- Keeps water out of the charging socket on a pool robot, down to 3 m. The owner takes it off with wet fingers before each charge.
- Socket, measured up from its panel: 12 mm tall; two O-rings, 19 × 2 mm, in 19 mm grooves at 2 and 5.2 mm, between lands 21.6 mm across; outside thread M20 × 1.5 with three starts from 7.6 mm to the top.
- A push button's edge is 14.6 mm from the socket's axis.
- A 1.6 mm cord ties the cap to the machine. The cap must turn without winding it up.
- Chlorinated water and sun.
- 50,000 a year.

Sealing comes first. The skirt slides over the O-rings with a bore of about 22.2 mm, which leaves each 2 mm cord 1.6 mm and squeezes it by a fifth. A 23 mm mouth leads the rings in. Because they seal on their outside, it doesn't matter how hard the owner tightens the cap.

The thread starts 8 mm up, above the rings. Three starts give 4.5 mm a turn, so one turn does it. The bore is 14.5 mm deep and never bottoms on the socket.

Outside, the cap is 26 mm across, which leaves 1.6 mm to the button. Twenty flutes give wet fingers a grip.

The cord is tied in a fixed loop 5 mm across, round a neck on the axis. The neck is 4 mm across and 2.5 mm tall, under a 7 mm head that the loop can't pass, so the cap turns inside the loop. With a hole across a 5 mm pip, the cord would leave sideways, and screwing the cap on would wind nearly a turn of it, about 18 mm, round the pip.

PP slides well on the thread and shrugs off chlorine. Plain PP turns brittle in the sun, so it must be a black grade stabilised against UV. The mould's core unscrews, and two slides form the neck.

The model, in build123d:

```python
"""Socket cap. Screws on to the socket in one turn; its skirt squeezes the O-rings by a fifth, and is fluted for the fingers."""

import math
from build123d import *

DRAFT = math.tan(math.radians(1))
ROOT_FILLET = 0.6
CAP_R = 13
CAP_L = 17
CAP_NECK, NECK_L, CAP_HEAD, HEAD_L = 4, 2.5, 7, 2  # the cap turns in a loop of 1.6 cord, tied round its neck
CAP_THREAD, CAP_THREAD_Z = 20, 8  # M20 x 1.5 with three starts, above the O-rings


def turned(profile, plane=Plane.XY):
    """A (radius, height) profile, revolved about the plane's z."""
    return plane * Solid.revolve(Face(Wire.make_polygon([(r, 0, z) for r, z in profile])), 360, Axis.Z)


def post(d, tip, root, at=(0, 0), plane=Plane.XY, draft=DRAFT):
    """A round boss or core pin: d across at its tip, and wider by its draft toward its root."""
    return turned([(0, tip), (d / 2, tip), (d / 2 + draft * abs(root - tip), root), (0, root)], plane.shift_origin(plane.from_local_coords(at)))


def pin(d, start, end, at=(0, 0), plane=Plane.XY):
    return post(d, start, end, at, plane, 0)


with BuildPart() as cap:
    add(post(2 * CAP_R - 0.6, CAP_L, 0))
    chamfer(cap.edges().sort_by(Axis.Z)[-1], 0.8)
    add([pin(CAP_NECK, CAP_L - 1, CAP_L + NECK_L + 1), post(CAP_HEAD, CAP_L + NECK_L + HEAD_L, CAP_L + NECK_L)])
    fillet([*cap.edges(Select.NEW), cap.edges().sort_by(Axis.Z)[-1]], ROOT_FILLET)
    bore = turned([(0, 0), (11.5, 0), (11.15, 1), (11.08, CAP_THREAD_Z), (CAP_THREAD / 2 + 0.07, CAP_THREAD_Z), (CAP_THREAD / 2, CAP_L - 2.5), (0, CAP_L - 2.5)])
    add(bore, mode=Mode.SUBTRACT)
    with PolarLocations(CAP_R + 0.3, 20):
        add(post(1.8, 5, CAP_L + 1), mode=Mode.SUBTRACT)

result = cap.part
```
